A yoke in a trailer hitch rocks up to 4 degrees each way on a steel bolt with a 19.05 mm plain shank. We need the bearing between them, one per hitch, 1,000 a year.

The yoke is ductile iron with a 25.4 mm bore right through it, 66.1 mm long between its two machined side faces. Those faces thrust against steel cheeks, so the bearing must never stand out past them. It stays fixed in the yoke and moves on the bolt.

The load is 23.4 kN across the bolt, steady with road shocks. Hard braking adds a tipping moment of 1.5 kN·m, which loads the ends. Motion is slow and small. Rain and salt get in, and grease can be renewed only when the bolt is drawn, perhaps once a season.

Slow rocking under high load with rare greasing suits phosphor bronze, which also resists salt. The outside is 25.45 mm, a 0.05 mm press fit in the yoke. The bore is 19.2 mm, which gives 0.15 mm of running clearance on the bolt, less what pressing in takes.

The length of 65.5 mm keeps both ends about 0.3 mm inside the yoke's side faces while using nearly all the bore. Two grooves, 4 mm wide and 1 mm deep, store grease 11 mm either side of the middle. They leave the ends, where braking presses hardest, as plain bearing surface.

The pressure under weight is 23,400 / (19.05 x 56.5) = 22 MPa, counting only the lands. Braking loads the end edges far more, and that is the part's weak spot.

It is turned, grooved and reamed from bronze tube. Chamfers of 0.5 mm lead it into the yoke and the bolt into it.

The part in FreeCAD (millimetres):

```python
"""Bushing."""

import FreeCAD as App
import Part
from FreeCAD import Vector

IN = 25.4
ROCK_HOLE = 19.2
BUSH_SEAT, BUSH_TIGHT, BUSH_L, BUSH_CHAMFER = IN, 0.05, 65.5, 0.5
GROOVE_W, GROOVE_DEPTH, GROOVE_PITCH = 4, 1, 22

bushing = Part.makeCylinder((BUSH_SEAT + BUSH_TIGHT) / 2, BUSH_L)
bushing = bushing.cut(Part.makeCylinder(ROCK_HOLE / 2, BUSH_L))
rims = [e for e in bushing.Edges if isinstance(e.Curve, Part.Circle)]
bushing = bushing.makeChamfer(BUSH_CHAMFER, rims)

grooves = [
    Part.makeCylinder(
        ROCK_HOLE / 2 + GROOVE_DEPTH,
        GROOVE_W,
        Vector(0, 0, (BUSH_L + side * GROOVE_PITCH - GROOVE_W) / 2),
    )
    for side in (-1, 1)
]

result = bushing.cut(grooves)
Part.show(result)
```
